Hung under a toy quadcopter, a camera has this lower half of its housing closest to the ground, so it takes scrapes and hard landings; z = 0 is the joint with the upper half, 19 mm wide and 38 mm long (y = 0 at its front, y aft), and the floor is at z = -8.6. It carries a circuit board with its underside at z = -1.6 and 1.6 mm holes at x = -5.2, y = 4.3 and x = 5.2, y = 33.7, above which the upper half has bosses with 1.1 mm pilot holes; the lens looks forward on z = 0, 3.8 mm across as far as y = -2.2 and 2.6 mm from there to y = -3.3, and an 11 x 1 mm memory card goes in on z = 0 at y = 21.5 from the -x side. Behind the housing, at y = 40.9, a post from the aircraft's belly ends at z = 0 with a 1.35 mm pilot hole and must hold the camera's rear end, 17 g in all with payload; 100,000 a year.

I make this half as low as the parts inside allow. Its underside is at z = -4.1, which leaves 4.5 mm to the floor. ABS with a 1.1 mm wall and well rounded lower edges stands scraping, and half the lens barrel and half the card slot lie on the joint, so the mould opens straight. The barrel's tip has a 0.7 mm bevel outside but only 0.3 mm inside. That leaves 4.2 mm at y = -2.2, where the lens's square edge is 3.8 mm across; 0.7 mm inside would leave 3.4 mm, and the lens wouldn't go in. I ask the upper half's designer for the same 0.3 mm inside its half of the barrel.

Two pillars, 5.6 mm across, carry the board. The 1.4 mm screws go up through them and the board into the upper half, so the same two screws hold board and housing. Their heads sit inside the pillars, clear of the ground.

At the back a lug, 5.6 mm wide and 1.5 mm thick, lies flat against the belly's post. One 1.7 mm screw from below holds it, and the head stays above the housing's underside, so it can't catch on the floor. Four tabs stand 1 mm above the joint and keep the upper half in line while the screws go in.

CAD program (CadQuery, mm):

```python
"""Camera bottom. The brief's z = 0 is z = 8.6 here, and its y = 0 is y = -33.5."""

import cadquery as cq

DRAFT = 1
PLAY = 0.1
FLOOR = 1.1
CLEAR_D = 1.9
HEAD_ROOM_D = 3.6
PILLAR_D = 5.6
SMALL_CLEAR_D = 1.6
BAY_Z = 12.8
CAMERA_W, CAMERA_FRONT, CAMERA_BACK, CAMERA_H, CAMERA_WALL, CAMERA_ROUND = 19, -33.5, 4.5, 8.2, 1.1, 1.5
CAMERA_TOP = BAY_Z - PLAY
CAMERA_SEAM = CAMERA_TOP - CAMERA_H / 2
BARREL_D, BARREL_L, EYE_D = 6.6, 3.5, 2.8
CAMERA_SOCKET_Y = -24
CAMERA_SCREWS, CAMERA_BOARD_Z, CAMERA_MOUNT_Y, CAMERA_LUG_T = [(-5.2, -29.2), (5.2, 0.2)], 7, 7.4, 1.5
CARD_Y = -12


def block(x0, x1, y0, y1, z0, z1):
    """A block between two corners."""
    return cq.Workplane("XY", origin=(x0, y0, z0)).box(x1 - x0, y1 - y0, z1 - z0, centered=False)


def camera_half(wall=0.0):
    """The lower half of the camera with its barrel, or with wall the room in it."""
    outline = (
        cq.Sketch()
        .rect(CAMERA_W - 2 * wall, CAMERA_BACK - CAMERA_FRONT - 2 * wall)
        .vertices()
        .fillet(2 * CAMERA_ROUND - wall)
    )
    seam_down = cq.Plane((0, (CAMERA_FRONT + CAMERA_BACK) / 2, CAMERA_SEAM), (1, 0, 0), (0, 0, -1))
    half = (
        cq.Workplane(seam_down)
        .placeSketch(outline)
        .extrude(CAMERA_H / 2 - wall, taper=2 * DRAFT)
        .faces("<Z")
        .edges()
        .fillet(CAMERA_ROUND - wall)
    )
    tip, r = CAMERA_FRONT - BARREL_L + wall, BARREL_D / 2 - wall
    bevel = 0.3 if wall else 0.7  # smaller inside, to clear the lens's square edge
    barrel = (
        cq.Workplane("XY", origin=(0, 0, CAMERA_SEAM))
        .polyline([(0, tip), (r - bevel, tip), (r, tip + bevel), (r, CAMERA_FRONT + 2), (0, CAMERA_FRONT + 2)])
        .close()
        .revolve(180, (0, 0, 0), (0, 1, 0))
    )
    return half.union(barrel)


bottom_z = CAMERA_TOP - CAMERA_H

# the lug for the mounting screw
lug = (
    cq.Workplane("XY", origin=(0, 0, CAMERA_SEAM))
    .center(0, CAMERA_MOUNT_Y - 2)
    .slot2D(4 + PILLAR_D, PILLAR_D, 90)
    .center(0, 2)
    .circle(CLEAR_D / 2)
    .extrude(-CAMERA_LUG_T)
)

# the lens's eye and the slot for the microSD card, both on the seam
eye = (
    cq.Workplane("XZ", origin=(0, CAMERA_FRONT - BARREL_L - 1, CAMERA_SEAM))
    .circle(EYE_D / 2)
    .extrude(-BARREL_L)
)
card_slot = block(
    -CAMERA_W / 2 - 1, -CAMERA_W / 2 + 1.5, CARD_Y - 5.8, CARD_Y + 5.8, CAMERA_SEAM - 0.7, CAMERA_SEAM + 0.7
)

bottom = camera_half().union(lug).cut(camera_half(CAMERA_WALL)).cut(eye).cut(card_slot)

# screw pillars, with room for the heads and a lead-in chamfer
pillars = (
    cq.Workplane("XY", origin=(0, 0, bottom_z + CAMERA_WALL))
    .pushPoints(CAMERA_SCREWS)
    .circle(PILLAR_D / 2)
    .extrude(CAMERA_BOARD_Z - bottom_z - CAMERA_WALL)
)
bottom = bottom.union(pillars)
screw_hole = (
    cq.Workplane("XZ")
    .polyline([
        (0, bottom_z - PLAY),
        (HEAD_ROOM_D / 2 + 0.3 + PLAY, bottom_z - PLAY),
        (HEAD_ROOM_D / 2, bottom_z + 0.3),
        (HEAD_ROOM_D / 2, CAMERA_BOARD_Z - FLOOR),
        (SMALL_CLEAR_D / 2, CAMERA_BOARD_Z - FLOOR),
        (SMALL_CLEAR_D / 2, CAMERA_BOARD_Z),
        (0, CAMERA_BOARD_Z),
    ])
    .close()
    .revolve(360, (0, 0, 0), (0, 1, 0))
)
for x, y in CAMERA_SCREWS:
    bottom = bottom.cut(screw_hole.translate((x, y, 0)))

for side in (-1, 1):  # tabs that locate the top
    x0, x1 = sorted((side * (CAMERA_W / 2 - CAMERA_WALL - PLAY), side * (CAMERA_W / 2 - 2 * CAMERA_WALL - PLAY)))
    for y in (CAMERA_SOCKET_Y + 1, CARD_Y + 8):
        bottom = bottom.union(block(x0, x1, y - 1.2, y + 1.2, CAMERA_SEAM - 0.5, CAMERA_SEAM + 1))
        bottom = bottom.union(
            block(
                x0 - 0.3 * (side < 0), x1 + 0.3 * (side > 0),
                y - 1.2, y + 1.2,
                bottom_z + CAMERA_WALL - 0.1, CAMERA_SEAM,
            )
        )

result = bottom
```
